The tube joins a drone's fuselage coupling to its motor pod and carries the wires between them. Distances run from its inner end, with the pod's vertical as "up".

- Coupling shank: 17.8 mm across, 25 long, bonded inside the tube. A 2 mm pin at 6 enters from above and sets the pod's lean.
- Pod neck: a two-part clamp with a 20.1 bore, starting at 83. A plastic post up to 4.9 across passes vertically right through the tube at 106.
- Pod's round room: begins at 130; keep out.
- Wires: two of 2.4 mm and one of 1.5 mm, which must get past the post.

The motor axis lies at 155 and lifts 15 N. Spares are sold to a rental firm, so price counts more than the last few grams. Rain, sun and rough packing. We make 8,000 a year.

Both neighbours want a 20 mm outside and an 18 mm bore, which is a plain 20 x 1 tube. In 6061-T6 it is sawn to length, drilled and black anodised, with no tooling beyond a drill jig.

Strength is no issue. The root sees 15 x 155 = 2,330 N mm, and over a section modulus of 270 mm³ that is 9 MPa; the motor end moves by about 0.1 mm. Wrapped carbon would save roughly 8 g a tube, not enough to justify its price in a spare.

At 120 long, the tube reaches 37 into the pod's neck and 14 past the post, and stops 10 short of the round room. The 5 mm cross hole goes through both walls, so the post locks the pod against turning and pulling off. About 6.5 mm remains on each side of it for the wires. The 2.02 pin hole is drilled through the upper wall only, in line with the cross hole, since the two together set the pod's lean.

The part in build123d (millimetres):

```python
"""Arm tube. z runs outward from its inner end, and +y is up."""

import math
from build123d import *

CUT = Mode.SUBTRACT
DRAFT = 1  # degrees; post() takes half of it unless told, and this tube's holes take none
MOTOR_REACH = 275
MOUTH = 117
FLANGE_T = 3
TUBE_PIN_D = 2
TUBE_PIN_Z = 9
TUBE_D, TUBE_WALL, TUBE_LENGTH = 20, 1, 120
CROSS_X = -49
CROSS_D = 5


def post(at, d, z0, z1, draft=DRAFT / 2, plane=Plane.XY):
    """A boss or bore that is d across at z0, and widens toward z1."""
    base, length = Plane((*at, z0), z_dir=(0, 0, z1 - z0)), abs(z1 - z0)
    grown = d / 2 + length * math.tan(math.radians(draft))
    return plane * (Solid.make_cone(d / 2, grown, length, base) if draft else Solid.make_cylinder(d / 2, length, base))


def rod(at, d, z0, z1, plane=Plane.XY):
    return post(at, d, z0, z1, 0, plane)


TUBE_HOLE_Z = MOTOR_REACH + CROSS_X - MOUTH - FLANGE_T

with BuildPart() as tube:
    with BuildSketch():
        Circle(TUBE_D / 2)
        Circle(TUBE_D / 2 - TUBE_WALL, mode=CUT)
    extrude(amount=TUBE_LENGTH)
    add([rod((0, TUBE_HOLE_Z), CROSS_D, -12, 12, Plane.XZ), rod((0, TUBE_PIN_Z - FLANGE_T), TUBE_PIN_D + 0.02, -12, 0, Plane.XZ)], mode=CUT)

result = tube.part
```
